- An overhead camera tracks a soft swimmer by this one bright mark on its nose.
- It must show at least 7 mm across from any side.
- Datum: mouth of a hole in the domed silicone head (40 Shore A), on the body's axis.
- Hole: 3 mm across and 7 mm deep. From 5 mm down it opens to 4.3 mm, then narrows to 3.3 mm at the floor.
- It has to go in by hand after trimming and stay in during handling.
- Fresh water; no load but knocks against the tank.
- Yearly need: 5.

A ball looks the same from every side, so the mark is an 8 mm sphere in orange resin. Its underside stands 0.3 mm clear of the head. A 3 mm stem fills the hole and ends in a barb that grows from 2.4 to 4 mm over 2 mm. The narrow nose enters easily. The head's silicone stretches by 0.5 mm a side to let the barb pass, then closes behind its shoulder 5 mm down, so no glue is needed.

Five a year do not justify a mould. The marker is printed in one piece with the stem toward the platform, which leaves the ball's visible side free of support marks.

The part in build123d (millimetres):

```python
"""Marker. The origin is the ball's centre, with the stem toward -z; the mouth of the head's hole lies at z = -4.3.
BODY_H and MARKER_Z are the heights of that mouth and of the ball's centre above the body's base."""

from build123d import *

LEAD = 0.3  # the barb's nose is this much smaller a side than the stem
BODY_H = 53
MARKER_D, MARKER_Z = 8, 57.3
STEM_D, STEM_L = 3, 7
BARB_D, BARB_L = 4, 2
ON_FLOOR = (Align.CENTER, Align.CENTER, Align.MIN)
HANGING = (Align.CENTER, Align.CENTER, Align.MAX)

reach = MARKER_Z - BODY_H + STEM_L
with BuildPart() as part:
    Sphere(MARKER_D / 2)
    Cylinder(STEM_D / 2, reach - BARB_L, align=HANGING)
    with Locations((0, 0, -reach)):
        Cone(STEM_D / 2 - LEAD, BARB_D / 2, BARB_L, align=ON_FLOOR)

result = part.part
```
